- Marks a faucet handle as hot, in red. The cold handle takes the same piece in blue.
- Datum: the handle's top face, which is flat over a circle of 18.8 mm.
- An M4 × 12 screw holds the handle to its stem and passes through the mark. Its pan head is 8 mm across and 3.1 mm high. The stem's thread starts 2.5 mm below the datum and is 10.5 mm deep; the screw needs at least 6 mm of it.
- Wet hands, detergent and hot water at up to 60 °C; no loose edge to catch dirt.
- Needed: 20,000 red and 20,000 blue a year.

A coloured disc clamped under the screw needs no glue and no clip. It is injection-moulded in ABS, coloured right through, so wear can't rub the mark off. One mould makes both colours.

The disc is 18.6 mm across and just fits the flat. From a 1.4 mm rim it domes up to 3 mm, so water runs off. The screw's head sits in a 9 mm recess, 1 mm deep, which leaves 2 mm of plastic under it. The screw then reaches 12 − 2 − 2.5 = 7.5 mm into the stem. The hole is 4.5 mm. Rim and recess have slight draft, and the disc leaves the mould without slides.

The part in FreeCAD (millimetres):

```python
"""Hot index."""

import math

import FreeCAD as App
import Part
from FreeCAD import Vector

play = 0.1
screw_clear = 4.5
index_d, index_rim, index_h, index_dome_r, index_top_d, index_recess_d, index_seat = 18.6, 1.4, 3, 16, 10, 9, 2

rim = Vector(index_d / 2 - play, 0, index_rim)
top = Vector(index_top_d / 2, 0, index_h)
chord = top - rim
sagitta = index_dome_r - math.sqrt(index_dome_r**2 - (chord.Length / 2) ** 2)
outward = Vector(chord.z, 0, -chord.x).normalize()
dome_mid = (rim + top) * 0.5 + outward * sagitta

outer = Part.makePolygon([
    Vector(screw_clear / 2, 0, 0),
    Vector(index_d / 2, 0, 0),
    rim,
])
dome = Part.Arc(rim, dome_mid, top).toShape()
inner = Part.makePolygon([
    top,
    Vector(index_recess_d / 2, 0, index_h),
    Vector(index_recess_d / 2 - play, 0, index_seat),
    Vector(screw_clear / 2, 0, index_seat),
    Vector(screw_clear / 2, 0, 0),
])
profile = Part.Face(Part.Wire(outer.Edges + [dome] + inner.Edges))
index = profile.revolve(Vector(0, 0, 0), Vector(0, 0, 1), 360)

seat_edges = [
    e for e in index.Edges
    if isinstance(e.Curve, Part.Circle)
    and abs(e.Curve.Radius - (index_recess_d / 2 - play)) < 1e-6
]
index = index.makeFillet(0.4, seat_edges)

result = index
Part.show(result)
```
